Each coil of a dry-type transformer ends in an outer section of its 480 V primary, which carries 20.8 A at 2.4 V a turn and offers five connections, for 456 to 504 V in steps of 12 V. It runs on without a joint from the top of an inner section of 120 turns; sticks at the corners give it a seat of 117 × 226 mm with 4 mm corner radii, collars close its ends 196 mm apart, and neighbouring coils stand on a 144 mm pitch. At each connection a vertical M6 bolt with 18 mm washers can clamp the coil's one jumper to an eyelet 14 mm across and 10 mm long, on the front face, between cables that rise 20 mm left and 28 mm right of the coil's middle; the room reaches 40 °C, the mean winding rise may be 150 K, and 1,200 are needed a year.

The highest voltage needs 504 / 2.4 = 210 turns, so 90 remain for this section. I wind them as three layers of 30. The taps, at turns 190 to 210 of the whole winding, then all lie in the open outer layer.

Covered aluminium strip of 6 × 1.8 mm carries 20.8 / 10.8 = 1.9 A/mm². Copper of equal resistance would weigh about twice as much. The turn pitch is 196 / 30 = 6.5 mm, which leaves 0.5 for the covering. A build of 7 mm makes the coil 131 wide, with 13 mm of air to the next.

Each tap is the strip itself, looped round its eyelet, so no separate lead is needed. The eyelet stands 2 mm proud of the strip at each end and takes the bolt's force alone. Its centre is 14 mm off the face, so an 18 mm washer clears the turns by 5. The taps alternate between 13 mm right and 5 mm left of the middle, which keeps them between the cables.

The model, in FreeCAD:

```python
"""HV outer winding. The turns of its last layer lie open to the air, and five of them are looped out as taps."""

import math

import FreeCAD as App
import Part
from FreeCAD import Vector

COIL_H, COLLAR_H, DUCT = 216, 10, 10
WINDING_H = COIL_H - 2 * COLLAR_H
BORE_W, BORE_D, BORE_R = 62, 111, 2
LAYERS = {  # from the limb outward: the duct under the layer, and its build
    "tube": (0, 2),
    "LV inner": (0, 7.5),  # two layers
    "LV outer": (DUCT, 7.5),  # two layers
    "barrier": (DUCT, 1),
    "HV inner": (0, 9.5),  # four layers
    "HV outer": (DUCT, 7),  # three layers; the last runs downward, and is tapped at every fifth turn from the 70th
}
HV_WIRE = (6, 1.8)
STICK_W = 8
TAPS = 5
TAP_XS = (13, -5)
TAP_TURNS, LAYER_TURNS, TURN_EDGE = 5, 30, 0.5
TURN_PITCH = WINDING_H / LAYER_TURNS
TAP_W, TAP_T = HV_WIRE
TAP_EYE, TAP_NECK, TAP_BEND = 14, 4, 2
EYELET_D = 14


def layer(name):
    """Width, depth and corner radius of a coil layer's inside and of its outside."""
    w, d, r = BORE_W, BORE_D, BORE_R
    for key, (duct, build) in LAYERS.items():
        if duct:
            r = STICK_W / 2  # it turns round the heads of the sticks
        inside = (w, d + 2 * duct, r)
        w, d, r = w + 2 * build, d + 2 * (duct + build), r + build
        if key == name:
            return inside, (w, d, r)


def face_y(name):
    """From the limb's axis to the outer face of a coil layer at front or back."""
    return layer(name)[1][1] / 2


def rounded_block(w, d, r, height):
    """A block centred on the limb's axis, with its upright edges rounded."""
    block = Part.makeBox(w, d, height, Vector(-w / 2, -d / 2, 0))
    return block.makeFillet(r, [e for e in block.Edges if e.BoundBox.ZLength > height / 2])


def tap_root(k):
    """Where the k-th tap from below leaves the face of the primary."""
    return Vector(TAP_XS[k % 2], -face_y("HV outer"), (k * TAP_TURNS + 0.5) * TURN_PITCH)


def strip_side(grow):
    """One side of the tap's strip, from its +x end round the eyelet to its -x end; grow is its distance from the eyelet."""
    end_x, end_y = (EYELET_D + TAP_W) / 2, TAP_T - grow
    neck_x = TAP_NECK / 2 + grow
    r = TAP_BEND + TAP_T - grow
    # both bends of the strip have their centres at bend_x
    bend_x = TAP_NECK / 2 + TAP_T + TAP_BEND
    reach = EYELET_D / 2 + TAP_T + TAP_BEND
    angle = math.acos(bend_x / reach)
    bend_y = -TAP_EYE + reach * math.sin(angle)

    halves, eye_ends = [], []
    for side in (1, -1):
        def point(x, y):
            return Vector(side * x, y, 0)

        end = point(end_x, end_y)
        root = point(bend_x, end_y)
        root_mid = point(bend_x - r * math.sqrt(0.5), -TAP_BEND + r * math.sqrt(0.5))
        neck_top = point(neck_x, -TAP_BEND)
        neck_bottom = point(neck_x, bend_y)
        eye_mid = point(bend_x - r * math.cos(angle / 2), bend_y - r * math.sin(angle / 2))
        eye_end = point(bend_x - r * math.cos(angle), bend_y - r * math.sin(angle))
        halves.append([
            Part.LineSegment(end, root).toShape(),
            Part.Arc(root, root_mid, neck_top).toShape(),
            Part.LineSegment(neck_top, neck_bottom).toShape(),
            Part.Arc(neck_bottom, eye_mid, eye_end).toShape(),
        ])
        eye_ends.append(eye_end)
    eye_bottom = Vector(0, -TAP_EYE - EYELET_D / 2 - grow, 0)
    eye = Part.Arc(eye_ends[0], eye_bottom, eye_ends[1]).toShape()
    return halves[0] + [eye] + halves[1][::-1]


def tap_loop():
    """The winding's own strip, wrapped close round an eyelet and welded to it before the turn is laid on y = 0."""
    end_x = (EYELET_D + TAP_W) / 2
    left_end = Part.LineSegment(Vector(-end_x, 0, 0), Vector(-end_x, TAP_T, 0)).toShape()
    right_end = Part.LineSegment(Vector(end_x, TAP_T, 0), Vector(end_x, 0, 0)).toShape()
    edges = strip_side(TAP_T) + [left_end] + strip_side(0)[::-1] + [right_end]
    outline = Part.Face(Part.Wire(edges))
    outline.translate(Vector(0, 0, -TAP_W / 2))
    return outline.extrude(Vector(0, 0, TAP_W))


inside, outside = layer("HV outer")
loop = tap_loop()
turn = rounded_block(*outside, TURN_PITCH)
turn = turn.makeChamfer(TURN_EDGE, [e for e in turn.Edges if e.BoundBox.ZLength < TURN_PITCH / 2])

turns = [turn.translated(Vector(0, 0, n * TURN_PITCH)) for n in range(LAYER_TURNS)]
taps = [loop.translated(tap_root(k)) for k in range(TAPS)]
winding = turns[0].multiFuse(turns[1:] + taps)
winding = winding.cut(rounded_block(*inside, WINDING_H)).removeSplitter()

result = winding
Part.show(result)
```
